At a robot's elbow, two rubber pads catch lugs of the swinging housing at either end of its travel, and one piece on the lower arm must carry both pads. From the elbow axis and the arm's machined face, the pads are centred at a radius of 118 mm, 32 mm wide and 36 high, from 4 to 40 mm above the face, with their backs on radial planes 25° either side of a middle line; each may push with 36 kN along the arc. The arm has M12 threads at that radius, on the middle line and 16° clockwise from it as one looks down on the face, the housing passes 50 mm above the face and inside a radius of 100 mm, and the yearly need is 300.

Both pads push along an arc, so the block follows it: a 50° segment from radius 102 to 134, as wide as the pads. Its ends are radial, which puts each pad's whole back on steel at 36,000 / (32 × 36) = 31 MPa. S235 bears that easily, and nothing here calls for a better steel.

It is 40 mm thick, level with the pads' upper edge and 10 below the passing housing. The two M12 heads sink into 20 mm counterbores, 14 deep, with 26 mm of steel left under them. Even if one screw took the whole push, 36 kN over its 84 mm² of thread section would be 429 MPa in shear, which a class 12.9 screw withstands.

At 300 a year I mill it from plate: the outline and both holes from the top in one clamping, then the thickness.

The part in FreeCAD (millimetres):

```python
"""Stop block."""

import math
import FreeCAD as App
import Part
from FreeCAD import Vector

CLEARANCE = {3: 3.4, 4: 4.5, 5: 5.5, 6: 6.6, 8: 9, 10: 11, 12: 13.5, 16: 18}
COUNTERBORE = {3: 6.5, 4: 8, 5: 10, 6: 11, 8: 15, 10: 18, 12: 20, 16: 36}


def polar(radius, angle):
    return Vector(radius * math.cos(math.radians(angle)), radius * math.sin(math.radians(angle)), 0)


STOP_BLOCK_RADIUS, STOP_BLOCK_WIDTH, STOP_BLOCK_ANGLE, STOP_BLOCK_THICK = 118, 32, 50, 40
STOP_BLOCK_BOLT_M, STOP_BLOCK_BOLT_GRIP = 12, 26
STOP_BLOCK_BOLT_POINTS = [polar(STOP_BLOCK_RADIUS, a - 90) for a in (-16, 0)]


def rod(d, start, end, point):
    return Part.makeCylinder(d / 2, end - start, point + Vector(0, 0, start))


def cleared(shape, m, grip, points, sunk=0):
    """Clearance holes through the grip, and counterbores so far above it."""
    for point in points:
        shape = shape.cut(rod(CLEARANCE[m], 0, grip, point))
        if sunk:
            shape = shape.cut(rod(COUNTERBORE[m], grip, grip + sunk, point))
    return shape


def stop_block_outline():
    inner, outer = STOP_BLOCK_RADIUS - STOP_BLOCK_WIDTH / 2, STOP_BLOCK_RADIUS + STOP_BLOCK_WIDTH / 2
    start, end = -90 - STOP_BLOCK_ANGLE / 2, -90 + STOP_BLOCK_ANGLE / 2
    return Part.Face(Part.Wire([
        Part.Arc(polar(outer, start), polar(outer, -90), polar(outer, end)).toShape(),
        Part.LineSegment(polar(outer, end), polar(inner, end)).toShape(),
        Part.Arc(polar(inner, end), polar(inner, -90), polar(inner, start)).toShape(),
        Part.LineSegment(polar(inner, start), polar(outer, start)).toShape(),
    ]))


block = stop_block_outline().extrude(Vector(0, 0, STOP_BLOCK_THICK))
block = cleared(block, STOP_BLOCK_BOLT_M, STOP_BLOCK_BOLT_GRIP, STOP_BLOCK_BOLT_POINTS, STOP_BLOCK_THICK)

result = block
Part.show(result)
```
